- Holds a push button and a sliding knob in the side wall of a small housing, from inside.
- Datum: x from the housing's middle, y from its front, z from mid-height.
- Wall: inner face at x 19. Rails on it leave a groove from z −3.55 to 14.0, narrowing by 1 mm a side between x 17.3 and 16.3. It runs from y 10 to 38.4, open at the back; a cover closes it later. For the knob, the lower rail is cut away from y 13.9 to about 27.
- Button at y 15.5, z 9: flange 6 across, back at x 17.7; a 3 mm pad reaches in to x 15.9. It must stop after 0.7 mm, under 20 N.
- Knob: a flange 1.2 thick, back at x 17.7, whose tail spans y 14.2 to 20.5 and reaches up to z 3.9. It slides 2.4 mm along z and may not tilt. Its fork, which moves a switch's lever, reaches up to z −3.7.
- Both keys are in place before this part.
- Electronics pass at x 15.5; a switch stem 2 wide, and ahead of it a ramp 2.4 wide, pass at z 9, out to x 15.9.
- Quantity: 400 a year.

With the keys already in the wall, the part has to slide in behind them from the back. So it is a bar with a dovetail section, 28.2 mm long, 17.25 high and 3.2 thick, with 0.15 mm of play at each edge. Its flanks slope at 45°, so it can also come 0.15 mm off the wall. The cover that closes the groove keeps it there, without a screw.

Its ways are open to the front, so they pass over the keys:

- The button's flange runs in a way 6.6 mm wide, whose floor at x 17.2 is the stop. The bar rests on the lower rail, with 0.3 mm of play at its top, so under a push it first tips 0.2 mm off the wall at the button. The flange therefore meets the floor after 0.5 mm (`BUTTON_STOP`), and the button stops after 0.7 mm. With the floor at x 17.0 it would stop after 0.9 mm, 0.2 mm too late.
- The pad passes through a 3.8 mm slot.
- The knob's tail runs in a recess 1.4 mm deep. The 1.2 mm flange has 0.1 mm of lift on each side, and up to 0.25 mm behind it with the bar off the wall, which keeps it from tilting.
- A groove 0.5 mm deep lets the switch stem by.

The 20 N bend the bar with about 64 N mm. If only 6 mm behind the button's way carry it, 2.7 mm thick, that is 9 MPa. The lower rail takes 5.4 N of the push, at worst in front of its gap, 7 mm ahead of those 6 mm. Behind the knob's tail, where the bar is 7 mm high and 1.8 mm thick, this makes 38 N mm, or 10 MPa. Printed in PLA on its inner face, in fine layers, the part takes this along the layers.

CAD program (build123d, mm):

```python
"""Key keeper. Keeps both keys in the wall, guides the slider's tail and is the button's stop."""

from build123d import *

WALL = 2
FIT = 0.2  # a side, where one piece locates in another
SLIDE = 0.3  # a side, where one piece moves in another
LEAD_IN = 0.4
SINK_DEPTH = 2
UNDER_HEAD = 1.6
PAD_H = SINK_DEPTH + UNDER_HEAD
HEAD_W = 42
HEAD_H = 43
HEAD_D = 42
ROOM_X = HEAD_W / 2 - WALL
COLUMN_Z = 16.3
COLUMN_R = 2.3
COLUMN_END = HEAD_D - PAD_H
KEYS_Y = 15.5
BUTTON_Z = 9
SLIDER_Z = -9.3
SLIDER_KNOB = (4.6, 2.6)
KEYS_X, KEYS_DEPTH = 17.7, 1.8  # the backs of both flanges, and how far pad and fork reach inward from there
BUTTON_FLANGE_D = 6
BUTTON_STOP = 0.5  # the flange lands here; the bar then tips 0.2 off the wall, which makes the stroke 0.7
KEY_PAD_D = 3
SWITCH_TRAVEL = 2
SLIDER_TRAVEL = SWITCH_TRAVEL + 2 * FIT  # the knob meets the end of its slot as the lever reaches its detent
SLIDER_TOP = SLIDER_Z + SLIDER_TRAVEL / 2
SLIDER_LIFT = 0.1
SLIDER_TAIL = 12
SLIDER_TAIL_W = 6.3
FORK_HALF = 4.4
SLIDER_FRONT = -SLIDER_KNOB[1] / 2  # flange, fork and knob are flush on this side, and are printed on it
KEEPER_X = 15.8
KEEPER_Y = 10
KEEPER_PLAY = 0.15
KEEPER_LIP = 0.5
KEEPER_BEVEL = 1
KEEPER_Z = (SLIDER_TOP + FORK_HALF + SLIDE, COLUMN_Z - COLUMN_R - KEEPER_PLAY)
KEEPER_SLOT = KEY_PAD_D + 2 * LEAD_IN


def level(y):
    """A plane square to the head's depth, at y; x and z keep their sense, and it looks to the face."""
    return Plane.XZ.offset(-y)


def keeper_section(play):
    """The key keeper's dovetail, seen from the face."""
    low, high = KEEPER_Z[0] - play, KEEPER_Z[1] + play
    side = ((KEEPER_X, KEEPER_BEVEL), (KEEPER_X + KEEPER_LIP, KEEPER_BEVEL), (KEEPER_X + KEEPER_LIP + KEEPER_BEVEL, 0), (ROOM_X, 0))
    with BuildSketch() as section:
        Polygon(*[(x, low + step) for x, step in side], *[(x, high - step) for x, step in side[::-1]], align=None)
    return section.sketch


tail_x, tail_top = KEYS_X - SLIDER_LIFT, SLIDER_TOP + SLIDER_TAIL + LEAD_IN
with BuildPart() as keeper:
    with BuildSketch(level(KEEPER_Y)):
        add(keeper_section(0))
    extrude(amount=KEEPER_Y - COLUMN_END + FIT)
    chamfer(keeper.edges().group_by(Axis.Y)[0], SLIDE)
    with BuildSketch(Plane.YZ.offset(tail_x)):  # way of the slider's tail
        with Locations((KEYS_Y + SLIDER_FRONT + SLIDER_TAIL_W + SLIDE, tail_top)):
            Rectangle(HEAD_D, HEAD_H, align=(Align.MAX, Align.MAX))
    extrude(amount=WALL, mode=Mode.SUBTRACT)
    for x, width in ((KEYS_X - BUTTON_STOP, BUTTON_FLANGE_D + 2 * SLIDE), (KEEPER_X, KEEPER_SLOT)):  # ways of the button's flange and pad
        with BuildSketch(Plane.YZ.offset(x)):
            SlotCenterPoint((KEEPER_Y, BUTTON_Z), (KEYS_Y, BUTTON_Z), width)
        extrude(amount=ROOM_X - x, mode=Mode.SUBTRACT)
    with Locations((KEYS_X - KEYS_DEPTH + LEAD_IN, 0, BUTTON_Z)):  # groove for the switch's stem
        Box(WALL, 2 * HEAD_D, KEEPER_SLOT, align=(Align.MAX, Align.CENTER, Align.CENTER), mode=Mode.SUBTRACT)

result = keeper.part
```
